A moulded plastic tank is held down by two steel bands, each 30 mm wide, and 400 of these parts a year go between band and tank, each glued to the underside of its band. The tank's top is 444 mm long under the band, with edges rounded to 15 mm and two grooves across it, each 54 mm wide and 10 mm deep. The gap between them is 7 mm nominal but may be anything from 5 to 9 mm, because mouldings vary. The part must stay in contact over that whole range and stop the band from chafing the plastic. When a full tank rebounds from a bump it pushes up on each band with about 1,000 N. Rain and spilt pesticide can reach it.

The gap varies by 4 mm, so the part has to be soft and thicker than the widest gap. I make it of 10 mm closed-cell EPDM foam, which soaks up neither rain nor water-based spray. The oily solvents in some pesticide concentrates do swell EPDM, so such a spill must be rinsed off at once, and a pad that has swollen or come loose must be replaced. At 9 mm it is still squeezed by a tenth, at the nominal 7 mm by 30%, and at 5 mm by half.

It is 30 mm wide, like the band, and 414 mm long, which covers the top and stops where the edge rounding begins. It bridges the two grooves, so a rebound of 1,000 N bears on about 30 × 305 mm, or 110 kPa. The foam will yield further under that, and the steel band then stops the tank. The outline is laser-cut from sheet with 3 mm corner radii, so no die is needed.

The model, in build123d:

```python
"""Strap pad."""

from build123d import *

WING_Y0 = -380
WING_Y1 = 64
TANK_R = 15
FOAM_FREE = 10
STRAP_W = 30


def outline(points, plane=Plane.XY):
    """A face through (u, v) or (u, v, corner radius)."""
    if sum(a[0] * b[1] - a[1] * b[0] for a, b in zip(points, points[1:] + points[:1])) < 0:
        points = points[::-1]
    with BuildSketch(plane) as sketch:
        Polygon(*[p[:2] for p in points], align=None)
        for u, v, *r in points:
            if r and r[0]:
                fillet(sketch.vertices().sort_by_distance((u, v, 0))[0], r[0])
    return sketch.sketch


def panel(u0, u1, v0, v1, r=0, plane=Plane.XY):
    return outline([(u0, v0, r), (u1, v0, r), (u1, v1, r), (u0, v1, r)], plane)


def block(x0, x1, y0, y1, z0, z1, r=0, mode=Mode.ADD):
    extrude(panel(x0, x1, y0, y1, r, Plane.XY.offset(z0)), z1 - z0, mode=mode)


half = (WING_Y1 - WING_Y0) / 2 - TANK_R
with BuildPart() as pad:
    block(-STRAP_W / 2, STRAP_W / 2, -half, half, -FOAM_FREE, 0, 3)

result = pad.part
```
